A hollow hub joins an encoder's code disc to the tail of a motor shaft, and must let a fitter turn the disc to the right angle and hold it there while fixing it. Stations run rearward from the encoder body's rear face. The tail is 7.98 mm in diameter and ends at -1, with an M3 thread in its end. Two bearings, 10 x 15 x 4, lie between -0.8 and -9.1, and their inner rings are 11.6 mm outside; 1.4 mm ahead of them is free for a locking ring. Behind them, from -0.8 to 0, the body has a lip with a 13.6 mm hole, through which the hub must pass freely. The glass disc, with a 10.3 mm bore, has its front face at +1; a spacer and a push-on ring for a 10 mm shaft follow it. A circuit board with a 10.6 mm hole lies from +5.5 to +6.5, and a cover closes the space at +10. A reversal of the motor puts 0.04 N m on the hub at most. The maker needs 50,000 a year, for use up to 110 °C.

Disc and shaft must run true to each other, so bore and bearing seat are turned in one chucking. Stainless 303 cuts freely and needs no plating, which would spoil the fits.

The seat is 9.97 mm, with 0.03 mm for glue under the bearings. The 8 mm bore leaves a wall of 1 mm and stops on a 2 mm floor between -1 and +1. An M3 screw through that floor draws the hub against the end of the tail. Its head lies in a 6.2 mm socket, open to the rear.

An 11.6 mm shoulder at -0.8 meets only the bearing's inner ring. Behind it a 14 mm step carries the disc at +1, and the 9.97 mm nose goes on through disc, spacer and push ring.

Once the board is on, only the end of the hub can be reached. So it finishes in an 8 mm hexagon from +7 to +9.2, above the board. A box spanner holds it while the key goes down the middle to the screw.

The part in build123d (millimetres):

```python
"""Encoder hub."""

from build123d import *

GLUE_GAP = 0.03
CLEAR = {2: 2.4, 2.5: 2.9, 3: 3.4}
ENCODER_BEARING = (10, 15, 4)
TAIL_D = 8
TAIL_END_Z = -92.5
ENCODER_Z = -93.5
ENCODER_LIP = 0.8
PRELOAD_GAP = 0.3  # between the bearings, so that a weight on the locking ring takes out their play while the glue sets
ENCODER_L = ENCODER_LIP + 2 * ENCODER_BEARING[2] + PRELOAD_GAP
HUB_COLLAR_D, HUB_COLLAR_L, HUB_STEP_D, HUB_NOSE_Z, HUB_SOCKET_D = 11.6, 1.4, 14, 9.2, 6.2
HUB_HEX, HUB_HEX_Z = 8, 7  # it stands above the board: an 8 mm box spanner turns and holds the hub while the key goes through it to the screw
DISC_Z = 1


def section(points):
    """A half section, from (diameter, z) points, to revolve about z."""
    with BuildSketch(Plane.XZ) as sketch:
        Polygon(*[(d / 2, z) for d, z in points], align=None)
    return sketch.sketch


HUB_D_SEAT, HUB_FRONT_Z, HUB_FLOOR_Z = ENCODER_BEARING[0] - GLUE_GAP, -ENCODER_L - HUB_COLLAR_L, ENCODER_Z - TAIL_END_Z
HUB_FRONT = [(HUB_D_SEAT - 0.4, HUB_FRONT_Z), (HUB_D_SEAT, HUB_FRONT_Z + 0.2), (HUB_D_SEAT, -ENCODER_LIP), (HUB_COLLAR_D, -ENCODER_LIP),
             (HUB_COLLAR_D, 0.2), (HUB_STEP_D, 0.2), (HUB_STEP_D, DISC_Z)]
HUB_HEX_D = 1.14 * HUB_HEX
HUB_NOSE = [(HUB_D_SEAT, DISC_Z), (HUB_D_SEAT, HUB_HEX_Z - 0.6), (HUB_HEX_D, HUB_HEX_Z - 0.1), (HUB_HEX_D, HUB_NOSE_Z - 0.4), (HUB_HEX - 0.2, HUB_NOSE_Z)]
HUB_SOCKET = [(HUB_SOCKET_D, HUB_NOSE_Z), (HUB_SOCKET_D, DISC_Z), (CLEAR[3], DISC_Z)]
HUB_BORE = [(CLEAR[3], HUB_FLOOR_Z), (TAIL_D, HUB_FLOOR_Z), (TAIL_D, HUB_FRONT_Z + 0.3), (TAIL_D + 0.6, HUB_FRONT_Z)]

with BuildPart() as part:
    revolve(section(HUB_FRONT + HUB_NOSE + HUB_SOCKET + HUB_BORE), Axis.Z)
    with BuildSketch(Plane.XY.offset(HUB_HEX_Z)):
        Circle(HUB_STEP_D / 2)
        RegularPolygon(HUB_HEX / 2, 6, major_radius=False, mode=Mode.SUBTRACT)
    extrude(amount=HUB_NOSE_Z - HUB_HEX_Z, mode=Mode.SUBTRACT)

result = part.part
```
